On this heated plate an operator fills moulds with wax, lays down 40 × 28 × 6 mm cassettes and melts surplus wax off their edges. From the middle of the station's front face, its opening reaches 266.5 mm to each side and from 61.5 to 127 mm back, plus a rear bay 52 mm to each side that ends 186 mm back; a cool tongue of the housing, 53.5 mm to each side, enters from the front as far as 103.5 mm back. Spilt wax has to run down glued-in tubes, 6 mm outside and 4 mm inside, into 9 mm holes in the drawer bays below, 88 and 208 mm to each side, 67 and 122 mm back. Heater mats of 142 W at 230 V, and a cut-out, its sensor and the plate's earth lug go underneath, 115.5 mm back in the middle for the latter three, and the chassis floor is 95 mm below the plate's top. Hands press with 50 N, the plate runs at up to 70 °C, and 150 a year are needed.

Even warmth over a T-shaped plate 531 mm wide calls for thick aluminium: 6061-T6, 10 mm, milled and polished. The outline keeps 0.5 mm from the deck at the rear and 1 mm from the housing.

Channels 6 mm wide and 3 mm deep follow the edges and lead to eight drains above the drawer holes. Between front and rear channels 49 mm stay flat, enough for a cassette. At the left end four more grooves leave five ribs, 5 mm wide, on which wax melts off and runs away.

Four M4 holes take the legs from below. Their drill goes 7.5 mm deep, but only 7 mm is left under a groove, so the left outer hole lies under a rib.

The narrowest section, beside the tongue, is 22 mm deep. Pressed with 50 N at the front edge next to it, the plate bears with about 40 N on the outer leg, 200 mm away. With only 7 mm of thickness counted, that gives 8,000 / 180 = 44 MPa, against about 250 MPa yield.

The part in CadQuery (millimetres):

```python
"""Work plate."""

import cadquery as cq

SIDES = (-1, 1)


def both_sides(points):
    """The points on the left, then on the right."""
    return [(side * x, *rest) for side in SIDES for x, *rest in points]


def grid(xs, ys):
    return [(x, y) for x in xs for y in ys]


def spread(pitch, count, middle=0):
    return [middle + (k - (count - 1) / 2) * pitch for k in range(count)]


DRAWER_X = 148
ROUTER_R = 2
PLAY = 0.05
M3 = 0.5
M4 = 0.7
PLATE_X, PLATE_Y, PLATE_T = 265.5, (62.5, 126.5), 10
NOTCH_X, NOTCH_Y = 54.5, 104.5
STEM_X, STEM_Y = 51.5, 185.5
CHANNEL_W, CHANNEL_DEEP, CHANNEL_IN = 6, 3, 4.5
FIELD_X, FIELD_Y, RIBS = 161, 152, 5
DRAINS = grid([x for side in SIDES for x in spread(120, 2, side * DRAWER_X)], (PLATE_Y[0] + CHANNEL_IN, PLATE_Y[1] - CHANNEL_IN))
DRAIN_D = 6
DRAIN_BORE = 4
DRAIN_IN = 5
PLATE_LEGS, PLATE_SENSOR = both_sides([(253, 83.5), (40, 137)]), (0, 115.5)  # the sensor lies between the three mats
SENSOR_SCREWS = (-12, 12, 26, -26)
SENSOR_DEEP = 5.2


def drill(part, points, d, depth, pitch=0):
    """Cuts holes into the part from below; a tapped one gets two pitches more of its tap drill."""
    part = part.cut(cq.Workplane("XY").pushPoints(points).circle(d / 2).extrude(depth))
    if pitch:
        tap_d = round(d - pitch, 1)
        part = part.cut(cq.Workplane("XY").pushPoints(points).circle(tap_d / 2).extrude(depth + 2 * pitch))
    return part


def plate_outline():
    """Right half of the work plate's edge, from the notch round the housing's cool tongue to the rear of the bar."""
    return [(NOTCH_X, NOTCH_Y), (NOTCH_X, PLATE_Y[0]), (PLATE_X, PLATE_Y[0]), (PLATE_X, PLATE_Y[1])]


def mirrored(right):
    """A whole outline from its right half."""
    return [*right, *[(-x, y) for x, y in right[::-1]]]


def channels():
    """Centre lines of the wax channels and of the grooves between the trimmer's ribs."""
    front, rear, end = PLATE_Y[0] + CHANNEL_IN, PLATE_Y[1] - CHANNEL_IN, PLATE_X - CHANNEL_IN
    notch_x, notch_y, stem_x, stem_y = NOTCH_X + CHANNEL_IN, NOTCH_Y + CHANNEL_IN, STEM_X - CHANNEL_IN, STEM_Y - CHANNEL_IN
    right = [((notch_x, rear), (notch_x, front)), ((notch_x, front), (end, front)), ((end, front), (end, rear)), ((FIELD_X, rear), (FIELD_X, front)), ((stem_x, notch_y), (stem_x, stem_y))]
    across = [((-x, y), (x, y)) for x, y in ((end, rear), (notch_x, notch_y), (stem_x, FIELD_Y), (stem_x, stem_y))]
    trimmer = [((-end, y), (-FIELD_X, y)) for y in spread((rear - front) / RIBS, RIBS - 1, (front + rear) / 2)]
    return [*[((side * a[0], a[1]), (side * b[0], b[1])) for side in SIDES for a, b in right], *across, ((0, stem_y), (0, notch_y)), *trimmer]


def channel_plan():
    plan = cq.Sketch()
    for (ax, ay), (bx, by) in channels():
        length = abs(bx - ax) + abs(by - ay)  # every channel runs along x or y
        angle = 90 if ax == bx else 0
        plan = plan.push([((ax + bx) / 2, (ay + by) / 2)]).slot(length, CHANNEL_W, angle).reset().clean()
    return plan


def is_inner(edge):
    """Whether an upright edge stands in one of the outline's inner corners."""
    at = edge.Center()
    return (round(abs(at.x), 1), round(at.y, 1)) in ((NOTCH_X, NOTCH_Y), (STEM_X, PLATE_Y[1]))


plate = (
    cq.Workplane("XY")
    .polyline(mirrored([*plate_outline(), (STEM_X, PLATE_Y[1]), (STEM_X, STEM_Y)]))
    .close()
    .extrude(PLATE_T)
    .edges("|Z")
    .filter(lambda e: not is_inner(e))
    .fillet(ROUTER_R)
    .edges("|Z")
    .filter(is_inner)
    .fillet(CHANNEL_W / 2)
)
plate = plate.cut(
    cq.Workplane("XY", origin=(0, 0, PLATE_T)).placeSketch(channel_plan()).extrude(-CHANNEL_DEEP)
)

plate = drill(plate, DRAINS, DRAIN_D + PLAY, DRAIN_IN)
plate = drill(plate, DRAINS, DRAIN_BORE, PLATE_T - CHANNEL_DEEP)
plate = drill(plate, PLATE_LEGS, 4, 6.1, M4)
# M3 holes from below: two for the cut-out, then one for its sensor and one for the earth lug
plate = drill(plate, [(PLATE_SENSOR[0] + along, PLATE_SENSOR[1]) for along in SENSOR_SCREWS], 3, SENSOR_DEEP, M3)

result = plate
```
